The housing of a 60 mm square servo motor, 100,000 a year, holds the stator against 3.8 N m, leads 60 W of heat forward and keeps out water jets. In mm along z from the mounting face: a flange seats at 9, its 55 spigot reaching 13.5; a 55.08 steel core fills 19.5 to 64.5, its resin end, to 72.2, carrying a 13.6 wide lug toward +x at y -1.5, which goes on to 75.6; a 26x8 bearing starts at 68.5 with a 1.4 spring behind; encoder (19.9 spigot, M2.5 screws at y ±23) and cap seat at 79.5. M3 screws enter at (26.5, 15.5) in front and (26.5, -15.5) behind, repeated quarterly, 7 mm screw heads pass the corners on a 70 circle, and the +x side takes, at (z, y), an 11.6x4.2 plug at (73.5, -1.5), an M3x5 earth screw, over a 0.8 tag and a 0.4 washer, at (55.3, -5) and M2.5 cover screws at (55, 15.5) and (66, -15.5).

Heat, a stiff bearing seat and 100,000 a year point to die-cast A380, with the rear wall in one piece with the sides. Four slides form the outside, and a long core with 0.6 degrees of draft forms the room.

The stator bore, its shoulder at 64.5 and the 26 mm bearing seat are all turned from the front in one chucking, so rotor and stator share an axis. The bore is 55.00, so the heated frame shrinks onto the core.

The wall is 2.5 mm at the middle of each flat. The scooped corners come no closer than 30.3 mm to the axis, which leaves 1.2 mm beside the mounting screws' heads. The lobes between flats and scoops give the M3 threads their metal.

Two cast ribs on the rear wall take the resin's lug with 0.15 mm of play a side and set the stator's angle. A 1.5 mm boss lifts the earth screw, so that its end stops short of the core. The plug's window tapers inward, as its slide needs.

The model, in FreeCAD:

```python
"""Frame."""

import math
import FreeCAD as App
import Part
from FreeCAD import Vector

SIDE = 60  # across the flats of flange, frame and cap
HALF = SIDE / 2
BAND = 37.2  # width of each flat, between the scooped corners
SCOOP_R, SCOOP_LEAN, LOBE_R = 7, 10, 1  # a corner scoop, the lean of its walls, the edge beside it
FRAME_FRONT = 9
FRAME_REAR = 79.5
CASE_SCREW_OUT, CASE_SCREW_ASIDE = 26.5, 15.5  # flange and cap screws stand in the lobes, like two pinwheels
FLUTES, FLUTE_FIRST, FLUTE_PITCH, FLUTE_W, FLUTE_DEEP, FLUTE_END = 6, 12, 1, 0.9, 0.1, 74  # two bands of fine grooves along each flat
STOCK = 0.5  # cast on faces that are machined
CORE_DRAFT = 3.5
LEAD_IN = 0.4  # chamfer at the mouths of the stator bore and the bearing seat
REAR_BEARING = (10, 15.1, 26, 8)  # 6000
REAR_BEARING_AT = 68.5
WAVE_HIGH = 1.4
WAVE_AT = REAR_BEARING_AT + REAR_BEARING[3]
SEAT_FLOOR = WAVE_AT + WAVE_HIGH
SHEET = 0.5
SHEETS = 90
CORE_FRONT = 19.5
STACK = SHEET * SHEETS
CORE_REAR = CORE_FRONT + STACK
STATOR_D = 55
RESIN_REAR = 72.2
LUG_W, LUG_DRAFT, LUG_PLAY = 13.6, 5, 0.15  # the resin's lug holds the three sockets, and clocks the stator between two ribs of the frame
TERMINAL_AT = 73.5
BORE_STOCK, BORE_DRAFT = 0.25, 0.6  # the long core
WALL_AT, BOSS_D, REGISTER_D, CAST_R = 76, 32, 20, 1  # rear wall, bearing boss, the encoder's register, fillets
UNDERCUT_W, UNDERCUT_DEEP = 2, 0.3  # at the stator's shoulder
CLOCK_RIB_T, CLOCK_RIB_AT = 2, 72.8
OUTLET_Y = -1.5  # the power outlet's middle
WINDOW_W, WINDOW_L, WINDOW_DRAFT = 12.4, 5, 3.5  # the winding's plug passes here
OUTLET_SCREWS, OUTLET_THREAD = ((55, CASE_SCREW_ASIDE), (66, -CASE_SCREW_ASIDE)), 4.2  # z, y: blind, in the lobes
EARTH_AT, EARTH_BOSS_D, EARTH_BOSS_H, EARTH_THREAD = (55.3, -5), 5.6, 1.5, 7  # z, y: under the outlet's cover
FLUTE_END_AT_OUTLET = 48  # leaves plain seats for the outlet's feet
BASE_SCREW_R = 23
TAP_DRILL = {2.5: 2.05, 3: 2.5, 5: 4.2}
PITCH = {2.5: 0.45, 3: 0.5, 5: 0.8}
CASE_THREAD = 7.5


def tan(degrees):
    return math.tan(math.radians(degrees))


def polar(r, degrees):
    return r * math.cos(math.radians(degrees)), r * math.sin(math.radians(degrees))


def turned(point, degrees):
    return polar(math.hypot(*point), math.degrees(math.atan2(point[1], point[0])) + degrees)


FLANGE_SCREWS = [turned((CASE_SCREW_OUT, CASE_SCREW_ASIDE), 90 * k) for k in range(4)]
CAP_SCREWS = [turned((CASE_SCREW_OUT, -CASE_SCREW_ASIDE), 90 * k) for k in range(4)]
BASE_SCREWS = [(0, BASE_SCREW_R), (0, -BASE_SCREW_R)]


def profile(points, rounds=None):
    """A flat face with its corners at points; rounds gives the radius at some of them."""
    rounds = rounds or {}
    corners = []
    for i, p in enumerate(points):
        if i not in rounds:
            corners.append((p, p, p))
            continue
        back = (points[i - 1] - p).normalize()
        ahead = (points[(i + 1) % len(points)] - p).normalize()
        half = back.getAngle(ahead) / 2
        reach = rounds[i] / math.tan(half)
        middle = p + (back + ahead).normalize() * (rounds[i] / math.sin(half) - rounds[i])
        corners.append((p + back * reach, middle, p + ahead * reach))
    edges = []
    for i, (start, middle, end) in enumerate(corners):
        edges.append(Part.LineSegment(corners[i - 1][2], start).toShape())
        if i in rounds:
            edges.append(Part.Arc(start, middle, end).toShape())
    return Part.Face(Part.Wire(edges))


def section(points, rounds=None):
    """A half section (r, z), revolved about z; rounds gives the radius at some of its corners."""
    half = profile([Vector(r, 0, z) for r, z in points], rounds)
    return half.revolve(Vector(0, 0, 0), Vector(0, 0, 1), 360)


def lobed(z, inset=0.0, edge=LOBE_R):
    """The motor's outline at z: a square with four scooped corners, drawn in by inset."""
    c, s = polar(1, SCOOP_LEAN)
    flat, wall = HALF - inset, BAND / 2 * c + HALF * s - inset
    lobe, root = (wall - flat * s) / c, wall / (c + s)
    points = [turned(p, 90 * k) for k in range(4) for p in ((flat, lobe), (root, root), (lobe, flat))]
    rounds = {i: SCOOP_R + inset if i % 3 == 1 else edge for i in range(len(points))}
    return profile([Vector(x, y, z) for x, y in points], rounds)


def drilled_depth(d, thread):
    """A blind tapped hole is drilled three pitches deeper than its thread."""
    return thread + 3 * PITCH[d]


def tapped_hole(d, thread, at, rotation=App.Rotation()):
    """A blind tapped hole below z = 0, with the drill's point, then turned and moved to its place."""
    core, deep = TAP_DRILL[d] / 2, drilled_depth(d, thread)
    hole = section([(0, 0), (d / 2, 0), (d / 2, -thread), (core, -thread), (core, -deep), (0, -deep - core * tan(20))])
    hole.Placement = App.Placement(at, rotation)
    return hole


def cast_bore(z):
    """The radius of the frame's bore as it is cast."""
    return STATOR_D / 2 - BORE_STOCK - (z - FRAME_FRONT + STOCK) * tan(BORE_DRAFT)


def frame_core():
    """The room that the long core leaves: the stator's bore, the rear wall with two ribs, and the bearing boss with its seat."""
    front, core = FRAME_FRONT - STOCK, tan(CORE_DRAFT)
    seat, floor = REAR_BEARING[2] / 2 - STOCK / 2, SEAT_FLOOR - STOCK
    room = section([(0, front), (cast_bore(front), front), (cast_bore(WALL_AT), WALL_AT), (BOSS_D / 2 + (WALL_AT - REAR_BEARING_AT) * core, WALL_AT),
                    (BOSS_D / 2, REAR_BEARING_AT), (seat, REAR_BEARING_AT), (seat - (floor - REAR_BEARING_AT) * core, floor), (0, floor)],
                   {2: CAST_R, 3: CAST_R, 6: CAST_R})
    aside = LUG_W / 2 + LUG_PLAY - (WALL_AT - RESIN_REAR) * tan(LUG_DRAFT) + CLOCK_RIB_T / 2
    foot, crest = CLOCK_RIB_T / 2, CLOCK_RIB_T / 2 - (WALL_AT - CLOCK_RIB_AT) * tan(LUG_DRAFT)
    half = [(crest, CLOCK_RIB_AT), (foot, WALL_AT), (foot + CAST_R, WALL_AT), (foot + CAST_R, WALL_AT + CAST_R)]
    outline = half + [(-y, z) for y, z in half[::-1]]
    for middle in (OUTLET_Y - aside, OUTLET_Y + aside):
        rib = profile([Vector(seat, middle + y, z) for y, z in outline], {i: CAST_R / 2 for i in (0, 1, 6, 7)})
        room = room.cut(rib.extrude(Vector(HALF - seat, 0, 0)))
    return room


def slot(x, r):
    """The window's outline at x, with ends of radius r."""
    left, right = OUTLET_Y - (WINDOW_W - WINDOW_L) / 2, OUTLET_Y + (WINDOW_W - WINDOW_L) / 2
    low, high = TERMINAL_AT - r, TERMINAL_AT + r
    return Part.Wire([
        Part.LineSegment(Vector(x, left, low), Vector(x, right, low)).toShape(),
        Part.Arc(Vector(x, right, low), Vector(x, right + r, TERMINAL_AT), Vector(x, right, high)).toShape(),
        Part.LineSegment(Vector(x, right, high), Vector(x, left, high)).toShape(),
        Part.Arc(Vector(x, left, high), Vector(x, left - r, TERMINAL_AT), Vector(x, left, low)).toShape(),
    ])


def frame_window():
    """The way of the winding's plug through the frame's wall."""
    outside, deep = HALF + 0.5, 6.5
    return Part.makeLoft([slot(outside, WINDOW_L / 2), slot(outside - deep, WINDOW_L / 2 - deep * tan(WINDOW_DRAFT))], True, True)


def frame_casting():
    """The frame as it leaves the die; four slides form its sides."""
    front = FRAME_FRONT - STOCK
    frame = lobed(front).extrude(Vector(0, 0, FRAME_REAR + STOCK - front))
    earth_boss = Part.makeCone(EARTH_BOSS_D / 2, EARTH_BOSS_D / 2 - EARTH_BOSS_H * tan(CORE_DRAFT), EARTH_BOSS_H,
                               Vector(HALF, EARTH_AT[1], EARTH_AT[0]), Vector(1, 0, 0))
    frame = frame.fuse(earth_boss).removeSplitter()
    frame = frame.cut(frame_core())
    frame = frame.cut(frame_window())
    flutes = []
    for k in range(4):
        length = (FLUTE_END if k else FLUTE_END_AT_OUTLET) - front
        for y in [side * (FLUTE_FIRST + i * FLUTE_PITCH) for side in (1, -1) for i in range(FLUTES)]:
            corners = [(HALF + FLUTE_DEEP, y), (HALF, y + FLUTE_W / 2), (HALF - FLUTE_DEEP, y), (HALF, y - FLUTE_W / 2)]
            flute = profile([Vector(*turned(p, 90 * k), front) for p in corners])
            flutes.append(flute.extrude(Vector(0, 0, length)))
    return frame.cut(flutes)


bore, seat = STATOR_D / 2, REAR_BEARING[2] / 2
frame = frame_casting()
for z in (FRAME_FRONT - 1, FRAME_REAR):
    frame = frame.cut(Part.makeBox(2 * SIDE, 2 * SIDE, 1, Vector(-SIDE, -SIDE, z)))  # both ends are faced
# stator bore 55 H7 to its shoulder
frame = frame.cut(section([(0, FRAME_FRONT), (bore + LEAD_IN, FRAME_FRONT), (bore, FRAME_FRONT + 2 * LEAD_IN), (bore, CORE_REAR - UNDERCUT_W), (bore + UNDERCUT_DEEP, CORE_REAR - UNDERCUT_W),
                           (bore + UNDERCUT_DEEP, CORE_REAR), (0, CORE_REAR)]))
# rear bearing seat 26 H7, and the encoder's register
frame = frame.cut(section([(0, REAR_BEARING_AT), (seat + LEAD_IN, REAR_BEARING_AT), (seat, REAR_BEARING_AT + LEAD_IN), (seat, SEAT_FLOOR), (REGISTER_D / 2, SEAT_FLOOR),
                           (REGISTER_D / 2, FRAME_REAR), (0, FRAME_REAR)]))

to_rear = App.Rotation(Vector(1, 0, 0), 180)
to_axis = App.Rotation(Vector(0, 1, 0), 90)
holes = [tapped_hole(3, CASE_THREAD, Vector(*p, FRAME_FRONT), to_rear) for p in FLANGE_SCREWS]
holes += [tapped_hole(3, CASE_THREAD, Vector(*p, FRAME_REAR)) for p in CAP_SCREWS]
holes += [Part.makeCylinder(2.5 / 2, FRAME_REAR - WALL_AT + 1, Vector(*p, FRAME_REAR), Vector(0, 0, -1)) for p in BASE_SCREWS]
holes += [tapped_hole(2.5, OUTLET_THREAD, Vector(HALF, y, z), to_axis) for z, y in OUTLET_SCREWS]
holes.append(Part.makeCylinder(3 / 2, EARTH_THREAD, Vector(HALF + EARTH_BOSS_H, EARTH_AT[1], EARTH_AT[0]), Vector(-1, 0, 0)))
frame = frame.cut(holes)

result = frame
Part.show(result)
```
